Front housing of a welding robot's forearm. It carries two motors and the wrist's bend joint. Datum: x from the elbow along the roll axis, y up, z to the right; mm.
- Hollow roll shaft: spigot 100, end face x 236, seven M6 on 74, 40° apart, gap upwards; dowel 4 at y 23.4, z 19.6. Passages: 50 for the torch hose, 18 for cables at y 39. A fixed ring, bore 118, reaches x 233; inside it the inner ring of the shaft's bearing, 100 bore and 108 outside, ends at x 227.
- Bend reducer: axis along z at x 620; seat z 79, pilot 74, eight M4 on 82.
- Motors, 60 square: axes at (376.5, 66) and (310.2, 66), flanges at z 88 and 103, pilot 50, four M4 on 70; 3 of belt travel.
- Covers close on z 109 and z −14.
- The hand swings ±140° at z below 66; the hose swings out to the left.
- Peaks: 110 N·m roll, 56 N·m bend.
- 400 a year.

The hose needs the left side free, so the bend joint hangs on one beam along the right. The beam is hollow, with a rim 9 mm wide that carries the cover's gasket. Both belts run in the cover, at z 107.5 to 117.5 and 122.5 to 132.5, so it must be deep enough to house them.

A356-T6, sand cast, suits this volume. Two cores form the motor room and the hose tunnel under it.

At the rear a nose fits the shaft's spigot. Each M6 head bears on about 35 mm² of casting. The 16 kN that a class 12.9 screw can give would press it at 460 MPa, over twice the yield of A356-T6, so the screws are tightened to 7 kN only, or 200 MPa. Seven hold 7 × 7 × 0.15 × 0.037 = 0.27 kN·m by friction, over twice the roll peak. Their seats are spot faced from inside the tunnel, through the bore.

The motors lie across the housing above the hose, side by side with 6 mm between them. Each bolts to a 6 mm wall whose slots point at the bend axis, so sliding a motor tensions its belt squarely. The walls are at two heights, because the belts run one above the other to the same axis.

The part in CadQuery (millimetres):

```python
"""Wrist housing."""

import math
import cadquery as cq

FOREARM = 620
PASSAGE = 50
STOCK = 2.5
DRAFT = 1.2
LEAD = 0.5  # lead-in chamfer
PITCH = {4: 0.7, 5: 0.8}
CLEAR = {4: 4.5, 6: 6.6}
POINT = 140  # drill point


def polar(r, angle, centre=(0, 0)):
    return centre[0] + r * math.cos(math.radians(angle)), centre[1] + r * math.sin(math.radians(angle))


def circle_of(pcd, count, first=0, centre=(0, 0)):
    return [polar(pcd / 2, first + 360 * k / count, centre) for k in range(count)]


def top(z, x=0, y=0):
    return cq.Plane((x, y, z), (1, 0, 0), (0, 0, 1))


def under(z, x=0, y=0):
    return cq.Plane((x, y, z), (1, 0, 0), (0, 0, -1))


def rear(x):
    return cq.Plane((x, 0, 0), (0, 1, 0), (-1, 0, 0))


def flip(points):
    """Points, as seen from the other side."""
    return [(x, -y) for x, y in points]


def oblong(x0, x1, y0, y1, r):
    return [(x0 + r, y0 + r, r), (x1 - r, y0 + r, r), (x1 - r, y1 - r, r), (x0 + r, y1 - r, r)]


def inset(outline, by):
    return [(x, y, r - by) for x, y, r in outline]


def band(outline, z):
    """Draws an outline at a height: arcs and their tangents. An outline is a list of circles that a band runs round, anticlockwise; hollow ones have a negative radius."""
    work = cq.Workplane("XY", origin=(0, 0, z))
    if len(outline) == 1:
        return work.moveTo(*outline[0][:2]).circle(outline[0][2])
    pairs = list(zip(outline, outline[1:] + outline[:1]))
    leave = [math.degrees(math.atan2(b[1] - a[1], b[0] - a[0]) - math.acos((a[2] - b[2]) / math.dist(a[:2], b[:2]))) for a, b in pairs]
    work = work.moveTo(*polar(outline[0][2], leave[-1], outline[0]))
    for k, (a, b) in enumerate(pairs):
        sweep = (leave[k] - leave[k - 1]) % 360 - 360 * (a[2] < 0)
        work = work.threePointArc(polar(a[2], leave[k - 1] + sweep / 2, a), polar(a[2], leave[k], a))
        work = work.lineTo(*polar(b[2], leave[k], b))
    return work.close()


def soft(plane, reach, *points):
    """A block through points (x, y) or (x, y, fillet radius), reaching out to both sides of the plane."""
    sketch = cq.Sketch().polygon([p[:2] for p in points + points[:1]])
    for p in points:
        if len(p) > 2:
            sketch = sketch.vertices(cq.selectors.NearestToPointSelector(p[:2])).fillet(p[2]).reset()
    return cq.Workplane(plane).workplane(offset=-reach).placeSketch(sketch).extrude(2 * reach)


def slab(outline, z0, z1, draft=DRAFT, edge=0):
    """An outline drawn from z0, where it is widest, to z1, where its edge is rounded."""
    end = inset(outline, abs(z1 - z0) * math.tan(math.radians(draft)))
    solid = cq.Workplane(obj=cq.Solid.makeLoft([band(outline, z0).val(), band(end, z1).val()], True))
    if edge:
        solid = solid.faces(">Z" if z1 > z0 else "<Z").edges().fillet(edge)
    return solid


CENTRE = [(0, 0)]


def pocket(outline, z0, z1):
    """A pocket or window between two heights."""
    return band(outline, z0).extrude(z1 - z0)


def seat(d, depth, lead=0):
    """The half section of a bore, counterbore or spot face with a flat floor."""
    r = d / 2
    mouth = [(r + lead + 0.1, 0.1), (r, -lead)] if lead else [(r, 0)]
    return [*mouth, (r, -depth), (0, -depth)]


def drilled(d, depth, start=0):
    return [(d / 2, -start), (d / 2, -depth), (0, -depth - d / 2 / math.tan(math.radians(POINT / 2)))]


def reamed(d, depth):
    return [(d / 2, 0), (d / 2, -depth), *drilled(d - 0.2, depth + 1.5, depth)]


def tapped(d, depth):
    return [(d / 2, 0), (d / 2, -depth), *drilled(round(d - PITCH[d] + 0.01, 1), depth + 3 * PITCH[d], depth)]


def holes(plane, points, side):
    """The solids that a hole takes away at each point of a plane."""
    tool = cq.Workplane("XZ").polyline([(0, side[0][1]), *side]).close().revolve(360, (0, 0, 0), (0, 1, 0)).val()
    return cq.Workplane(plane).pushPoints(points).eachpoint(lambda loc: tool.moved(loc), True)


MOTOR_PILOT, MOTOR_PCD = 50, 70  # for the bend joint (A5); the motor that rolls the hand (A6) is longer, with the same flange

BELT_PITCH = 5
A5_BELT = (635, 20, 32)  # length, small and large pulley
A6_BELT = (800, 20, 46)
TENSION = 3  # travel of a motor in its slots


def span(length, small, large):
    free = length - (small + large) * BELT_PITCH / 2
    return round((free + math.sqrt(free ** 2 - 2 * ((large - small) * BELT_PITCH / math.pi) ** 2)) / 4, 1)


def motor_slots(z, centre, angle, wall):
    """Slots for a belt motor's pilot and screws, through a wall under z."""
    pilot = MOTOR_PILOT + 0.2
    return (
        cq.Workplane("XY", origin=(0, 0, z - wall - 0.5))
        .pushPoints([centre]).slot2D(TENSION + pilot, pilot, angle)
        .pushPoints(circle_of(MOTOR_PCD, 4, 45, centre)).slot2D(TENSION + CLEAR[4], CLEAR[4], angle)
        .extrude(wall + 0.5)
    )


NOTCH = 3
GAUGE_PIN = 6

BARREL_FRONT = 227
A4_BEARING_D = 100
RING_THICK = 6
NOSE_FACE, NOSE_R, NOSE_WALL = 236, 62, 252
WRIST_SCREWS, WIRE_HOLE, WIRE_HOLE_D = [polar(37, a) for a in range(60, 301, 40)], (39, 0), 18  # the motors' plugs pass this hole
WRIST_DOWEL = [polar(30.5, 40)]
BEAM_INNER, BEAM_FLOOR, BEAM_FACE, BEAM_RIM, BOX_FAR, BOX_FRONT, ROOF = 67, 79, 109, 9, -14, 424, 27
PIVOT = (FOREARM, 0)
BEAM = [(254, 22, 16), (365, -316, -322), (*PIVOT, 54), (640, 256, -201), (385, -213, 319), (254, 90, 16)]  # at the cover's face
MOTOR_Y, MOTOR_WALL, A5_MOTOR_Z, A6_MOTOR_Z = 66, 6, 88, 103
A5_MOTOR, A6_MOTOR = ((FOREARM - math.sqrt(span(*b) ** 2 - MOTOR_Y ** 2), MOTOR_Y) for b in (A5_BELT, A6_BELT))
A5_SLOPE, A6_SLOPE = (-math.degrees(math.asin(MOTOR_Y / span(*b))) for b in (A5_BELT, A6_BELT))
MOTOR_ROOM = (264, 412, 32.5, 100)
WRIST_COVER_SCREWS = [polar(BEAM[k][2] - 4.5, a, BEAM[k]) for k, a in ((0, 225), (1, -100), (2, -85), (2, 40), (4, 80), (5, 135))]
MOTOR_COVER_SCREWS = [(257.5, 66), (419.5, 44), (419.5, 88)]
WRIST_EARTH, A5_GAUGE = under(BOX_FAR, 268, 93), [polar(46, 38)]
A5_FLANGE_D = 90
A5_PILOT_D = 74
A5_CASE_HOLES = circle_of(82, 8, 22.5)


def belt_room():
    inside = inset(BEAM, BEAM_RIM)
    deep = slab(inside, BEAM_FACE + 4, BEAM_FLOOR + 2, 2, 3).intersect(slab(oblong(BOX_FRONT + 4, 700, -90, 130, 8), BEAM_FACE + 5, BEAM_FLOOR, 2))
    shallow = slab(oblong(A5_MOTOR[0] - 28, BOX_FRONT + 20, 22, 90, 8), BEAM_FACE + 4, A5_MOTOR_Z + MOTOR_WALL + 2, 2, 3)
    return deep.union(shallow)


def wrist_form():
    widest = inset(BEAM, -BEAM_FACE * math.tan(math.radians(DRAFT)))
    chin = (
        cq.Workplane("YZ", origin=(BARREL_FRONT, 0, 0)).circle(NOSE_R).extrude(450 - BARREL_FRONT)
        .cut(soft("XY", 80, (NOSE_WALL + 8, -90), (470, -90), (470, 22), (345, -22, 300), (NOSE_WALL + 8, -64)))  # it sweeps up to the beam
        .cut(soft("XZ", 80, (NOSE_WALL + 2, -70), (470, -70), (470, 70), (BOX_FRONT + 4, 70), (BOX_FRONT - 2, 36), (302, 36, 30), (268, 4, 20)))  # open to the far side
    )
    # the beam is drawn both ways from the parting
    beam = (
        slab(widest, 0, BOX_FAR - STOCK)
        .union(slab(widest, 0, BEAM_FACE))
        .cut(soft("XZ", 130, (BOX_FRONT - 0.5, -30), (700, -30), (700, BEAM_INNER), (BOX_FRONT + 2, BEAM_INNER, 26)))
    )
    # the rim of the undercut, up the box's front and round the arm
    rim = cq.selectors.BoxSelector((BOX_FRONT - 2, -130, BOX_FAR - 10), (700, 130, BEAM_INNER + 1), boundingbox=True)
    beam = beam.edges(rim).edges("not |Y").fillet(4)
    return beam.union(chin).cut(belt_room())


def motor_room():
    x0, x1, y0, y1 = MOTOR_ROOM
    boss = slab(oblong(x0 - 12, x0 + 10, y1 - 14, y1 + 12, 6), BOX_FAR - STOCK, A6_MOTOR_Z, -0.3)  # for the earth screw
    return (
        slab(oblong(x0, x1, y0, y1, 8), BOX_FAR - 45, A5_MOTOR_Z - STOCK, 0.2, 3)
        .union(slab(oblong(x0 + 2, A6_MOTOR[0] + 31, y0 + 2, y1 - 2, 8), 60, A6_MOTOR_Z - STOCK, 0.2, 3))
        .cut(boss)
    )


def hose_tunnel():
    tunnel = slab([(0, 0, NOSE_R - 7)], 470, NOSE_WALL + STOCK, 0.2, 5).val().moved(cq.Location(cq.Plane.named("YZ")))
    room = cq.Workplane("XY").box(300, 100, 140, centered=False).translate((200, ROOF - 100, -70))
    return cq.Workplane(obj=tunnel).intersect(room)


WRIST_CUTS = [
    # belt side
    holes(top(BEAM_FACE), [PIVOT], seat(A5_FLANGE_D + 1, BEAM_FACE - BEAM_FLOOR)),
    holes(top(BEAM_FLOOR), [PIVOT], seat(A5_PILOT_D, BEAM_FLOOR - BEAM_INNER + 1, LEAD)),
    pocket(oblong(A5_MOTOR[0] - 31, A5_MOTOR[0] + 33, MOTOR_Y - 31, MOTOR_Y + 31, 6.5), A5_MOTOR_Z + MOTOR_WALL, A5_MOTOR_Z + MOTOR_WALL + 16),
    # motor side
    pocket(oblong(NOSE_WALL + 0.5, BOX_FRONT + 12, ROOF - 0.5, 122, 11), BOX_FAR - 48, BOX_FAR),
    pocket(oblong(A5_MOTOR[0] - 44, A5_MOTOR[0] + 32.5, MOTOR_Y - 32, MOTOR_Y + 32, 10.5), A5_MOTOR_Z - 18, A5_MOTOR_Z),
    pocket(oblong(A6_MOTOR[0] - 33, A6_MOTOR[0] + 32.5, MOTOR_Y - 32, MOTOR_Y + 32, 10.5), A6_MOTOR_Z - 18, A6_MOTOR_Z),
    motor_slots(A5_MOTOR_Z + MOTOR_WALL, A5_MOTOR, A5_SLOPE, MOTOR_WALL),
    motor_slots(BEAM_FACE, A6_MOTOR, A6_SLOPE, MOTOR_WALL),
    # nose
    cq.Workplane(rear(BARREL_FRONT + RING_THICK + 2)).circle(150 / 2).circle(107 / 2).extrude(10),
    holes(rear(BARREL_FRONT), CENTRE, seat(A4_BEARING_D, NOSE_FACE - BARREL_FRONT, LEAD)),
    holes(rear(NOSE_FACE), CENTRE, seat(PASSAGE, 21, LEAD)),
    cq.Workplane(rear(BARREL_FRONT + RING_THICK + 4)).pushPoints([(2 - NOSE_R, 0)]).slot2D(6 + NOTCH, NOTCH).extrude(2.5),
    # spot faces on the far side of the nose's wall, reached through its bore
    holes(rear(NOSE_WALL), [(5.2, 0), *(polar(19, a) for a in range(60, 301, 40))], seat(48, 5)),
    # holes
    holes(top(BEAM_FACE), WRIST_COVER_SCREWS, tapped(4, 10)),
    holes(top(BEAM_FLOOR, *PIVOT), A5_CASE_HOLES, tapped(4, 14)),
    holes(under(BOX_FAR), flip(MOTOR_COVER_SCREWS), tapped(4, 10)),
    holes(rear(NOSE_FACE), WRIST_SCREWS, drilled(CLEAR[6], 17)),
    holes(rear(NOSE_FACE), [WIRE_HOLE], drilled(WIRE_HOLE_D, 42)),
    holes(rear(NOSE_FACE), flip(WRIST_DOWEL), reamed(4, 5)),
    holes(under(BEAM_INNER, *PIVOT), flip(A5_GAUGE), reamed(GAUGE_PIN, 7)),
    holes(WRIST_EARTH, CENTRE, tapped(5, 10)),
]

p = wrist_form().cut(motor_room()).cut(hose_tunnel())
for chips in WRIST_CUTS:
    p = p.cut(chips, clean=False)

result = p
```
